Two short cross shafts in a robot's wrist each run in a cartridge that sits in a cast housing. One design serves both places, so 1,000 are needed a year.

Datum: the housing's outer face; distances run outward.
- Housing: bore 56 H7, at least 17 deep; the cartridge may reach in to −30.
- Shaft: 15 mm, in two ball bearings 15 × 32 × 9, from −30 and from 9. Their inner rings are 20 across.
- In one of the places the outside also carries a bearing 60 × 78 × 10, from 8 to 18, and a lip seal for a 60 mm shaft, from 4 to 8. Both swing to and fro at under 30 rpm.
- A spur gear runs just beyond 22.
- Load: 6 kN on the 60 mm bearing.
- It must be drawn out from the outer end without harm to the bearings.

Four diameters have to run true to each other: two bearing seats inside, the press fit and the 60 mm track outside. That asks for one turned piece. A chuck or mandrel always covers one of the four, so both outside diameters are ground in one holding between centres, and each inside seat is then ground with the piece trued to that outside. C45 is hard enough for a seal's lip at so slow a swing, and costs little.

The sleeve is 48 mm long. Its 56.04 mm part grips the housing by 0.01 to 0.04 mm, as an H7 bore may be up to 0.03 mm over size, and the step to 60.01 mm stops it on the housing's face. That larger part carries both bearing and seal. With 6 kN at 13 mm from the face, the bending stress is about 5 MPa, so strength isn't in question. Bending and shear together move the bearing by about 0.001 mm, so stiffness isn't either.

Inside, the seats are 31.98 mm and 9 mm deep. The 27 mm bore between them leaves a shoulder for each outer ring and clears the inner rings.

The rim is 14 mm thick, which leaves room for two M6 threads on a 46 mm circle. They take a puller.

The part in FreeCAD (millimetres):

```python
"""Bearing sleeve. Z runs outward; the housing's outer face, the brief's datum, is at z = 66."""

import math
import FreeCAD as App
import Part
from FreeCAD import Vector

TIGHT = 0.02  # on a pressed shaft's diameter
SNUG = 0.01  # k5 in a thin-section bearing, whose outer ring slides in an H7 seat
LEAD_IN = 0.5
HEAD_HALF = 66
CARTRIDGE_D, TRUNNION_D, CARTRIDGE_Y = 56, 60, (36, 84)
B6002_OUTSIDE, B6002_WIDTH = 32, 9


def spun(corners):
    """A section of corners (radius, z) revolved about Z."""
    points = [Vector(r, 0, z) for r, z in corners]
    face = Part.Face(Part.makePolygon(points + points[:1]))
    return face.revolve(Vector(0, 0, 0), Vector(0, 0, 1), 360)


def threaded(place, size, depth, pitch):
    """What the drill and tap take away, down from the place."""
    core = size - pitch
    end = depth + math.ceil(2.5 * pitch)
    hole = spun([(0, -end - 0.3 * core), (core / 2, -end), (core / 2, -depth),
                 (size / 2, -depth), (size / 2, 0), (0, 0)])
    return hole.translated(place)


SMALL_SEAT = B6002_OUTSIDE - TIGHT
BORE = 27
INNER_END_D = CARTRIDGE_D + 2 * TIGHT
OUTER_END_D = TRUNNION_D + SNUG
z0, z1 = CARTRIDGE_Y

# turned contours (diameter, z), with a chamfer on each outside corner
outside = [
    (INNER_END_D - 2 * LEAD_IN, z0),
    (INNER_END_D, z0 + LEAD_IN),
    (INNER_END_D, HEAD_HALF),
    (OUTER_END_D - 2 * LEAD_IN, HEAD_HALF),
    (OUTER_END_D, HEAD_HALF + LEAD_IN),
    (OUTER_END_D, z1 - LEAD_IN),
    (OUTER_END_D - 2 * LEAD_IN, z1),
]
inside = [
    (SMALL_SEAT + 2 * LEAD_IN, z0),
    (SMALL_SEAT, z0 + LEAD_IN),
    (SMALL_SEAT, z0 + B6002_WIDTH),
    (BORE + 2 * LEAD_IN, z0 + B6002_WIDTH),
    (BORE, z0 + B6002_WIDTH + LEAD_IN),
    (BORE, z1 - B6002_WIDTH - LEAD_IN),
    (BORE + 2 * LEAD_IN, z1 - B6002_WIDTH),
    (SMALL_SEAT, z1 - B6002_WIDTH),
    (SMALL_SEAT, z1 - LEAD_IN),
    (SMALL_SEAT + 2 * LEAD_IN, z1),
]
blank = spun([(d / 2, z) for d, z in outside + inside[::-1]])

PULLER_HOLES = [threaded(Vector(0, y, z1), 6, 12, 1) for y in (23, -23)]  # the sleeve is pressed in and drawn out by its rim, with the spur gear off

result = blank.cut(PULLER_HOLES)
Part.show(result)
```
